- Holds the pin that ends a robot shoulder's swing. When the arm crashes the pin bends and is renewed; this part must stay sound and in place.
- Datum: shoulder axis at x 0, y 0; the seat at z 0.
- Seat: a flat on an aluminium casting, x −139 to −76, y ±65, with 12 mm of metal under it and a hollow below.
- Pin: 16 mm thick with an M12 stud 16 mm long, upright at x −92, y 0. Its shoulder rests at z 33.
- The arm's underside, with its screw heads, sweeps past at z 36.8.
- Load: 12 kN, level, at z 45.5. It is made up of 9.7 kN along y, either way, and 7 kN toward −x.
- Indoors; 60 a year.

The load tries to tip the block sideways, so its width matters most. It is 64 mm wide, 54 mm long and 33 mm high, milled from 6061 in two set-ups. The height sets the pin's shoulder and leaves 3.8 mm under the arm's screw heads.

Four M8 screws stand at x −120 and −94, y ±22. Sideways, the far pair has a lever of 32 + 22 = 54 mm: 9.7 × 45.5/54/2 = 4.1 kN a screw. Backward, the front pair has 134 − 94 = 40 mm: 7 × 45.5/40/2 = 4 kN. The screw in both pairs takes about 8 kN. Even without friction, no screw takes more than 4.4 kN across.

Their heads are sunk 10 mm, clear of the arm, which leaves 23 mm of metal under them. The M12 thread is 18 mm deep, so the 16 mm stud seats on its shoulder before it bottoms. A shallow groove runs down each flank.

The model, in build123d:

```python
"""Stop block. z counts from the underside of the robot's base, so the seat, the brief's z 0, lies at z = 155 here."""

import math
from functools import cache
from build123d import *

UP = (0, 0, 1)
RIGHT = (1, 0, 0)
BACK = (0, 1, 0)


def grid(xs, ys, zs):
    """Every point with one of these x, y and z."""
    return [(x, y, z) for x in xs for y in ys for z in zs]


def pair(half, middle=0):
    return (middle - half, middle + half)


def moved(points, way, by):
    return [tuple(c + by * w for c, w in zip(p, way)) for p in points]


PITCH = {3: 0.5, 4: 0.7, 5: 0.8, 6: 1, 8: 1.25, 10: 1.5, 12: 1.75, 16: 2}
TAP_DRILL = {3: 2.5, 4: 3.3, 5: 4.2, 6: 5, 8: 6.8, 10: 8.5, 12: 10.2, 16: 14}
CLEAR = {3: 3.4, 4: 4.5, 5: 5.5, 6: 6.6, 8: 9, 10: 11}
COUNTERBORE = {3: 6.2, 4: 7.6, 5: 9.5, 6: 11, 8: 14.5}
BOX_H = 157
STOP_BLOCK, STOP_X, STOP_TOP, STOP_GRIP = (-134, -80, 64), -92, 188, 23
STOP_GROOVES, STOP_GROOVE_D = grid([-107], pair(STOP_BLOCK[2] / 2 + 5), [STOP_TOP]), 14  # one down each flank
STOP_SEAT = BOX_H - 2
STOP_SCREWS = grid((-120, -94), pair(22), [STOP_SEAT])  # they bear the 12 kN at which the pin bends
STOP_PIN = (16, 18, 12, 16)
CUT = Mode.SUBTRACT


def outline(corners):
    """A closed sketch through (u, v) or (u, v, corner radius)."""
    with BuildSketch() as s:
        Polygon(*[c[:2] for c in corners], align=None)
        for c in corners:
            if len(c) > 2 and c[2]:
                fillet(s.vertices().sort_by_distance((c[0], c[1], 0))[0], c[2])
    return s.sketch


def rectangle(u0, u1, v0, v1, r=0):
    return outline([(u0, v0, r), (u1, v0, r), (u1, v1, r), (u0, v1, r)])


def prism(sketch, axis, start, end, mode=Mode.ADD, taper=0):
    """Extrudes along X (a sketch in y, z), Y (x, z) or Z (x, y)."""
    plane = {"X": Plane.YZ.offset(start), "Y": Plane.XZ.offset(-start), "Z": Plane.XY.offset(start)}[axis]
    way = Vector({"X": RIGHT, "Y": BACK, "Z": UP}[axis]) * math.copysign(1, end - start)
    faces = [f if f.normal_at().dot(way) > 0 else -f for f in (plane * sketch).faces()]
    extrude(faces, abs(end - start), dir=way, taper=taper, mode=mode)


def block(x0, x1, y0, y1, z0, z1, r=0, mode=Mode.ADD):
    prism(rectangle(x0, x1, y0, y1, r), "Z", z0, z1, mode)


def on(points, way, frame=Location()):
    """Places whose z points along way."""
    return [frame * Plane(p, z_dir=way).location for p in points]


def hole(points, way, d, depth, chamfer=0):
    """Holes into a face that looks along way."""
    with Locations(*on(points, way)):
        Cylinder(d / 2, depth, align=(Align.CENTER, Align.CENTER, Align.MAX), mode=CUT)
        if chamfer:
            Cone(d / 2, d / 2 + chamfer, chamfer, align=(Align.CENTER, Align.CENTER, Align.MAX), mode=CUT)


def tapped(points, way, m, depth):
    """Blind threads, drilled three pitches deeper."""
    hole(points, way, TAP_DRILL[m], depth + 3 * PITCH[m])
    hole(points, way, m, depth)


def counterbored(points, way, m, seat, depth):
    hole(points, way, CLEAR[m], depth)
    hole(points, way, COUNTERBORE[m], seat)


@cache
def make_stop_block():
    x0, x1, wide = STOP_BLOCK
    high = STOP_TOP - STOP_SEAT
    with BuildPart() as p:
        block(x0, x1, *pair(wide / 2), STOP_SEAT, STOP_TOP, 3)
        hole(STOP_GROOVES, UP, STOP_GROOVE_D, high)
        counterbored(moved(STOP_SCREWS, UP, high), UP, 8, high - STOP_GRIP, high)
        tapped([(STOP_X, 0, STOP_TOP)], UP, STOP_PIN[2], STOP_PIN[3] + 2)
    return p.part


result = make_stop_block()
```
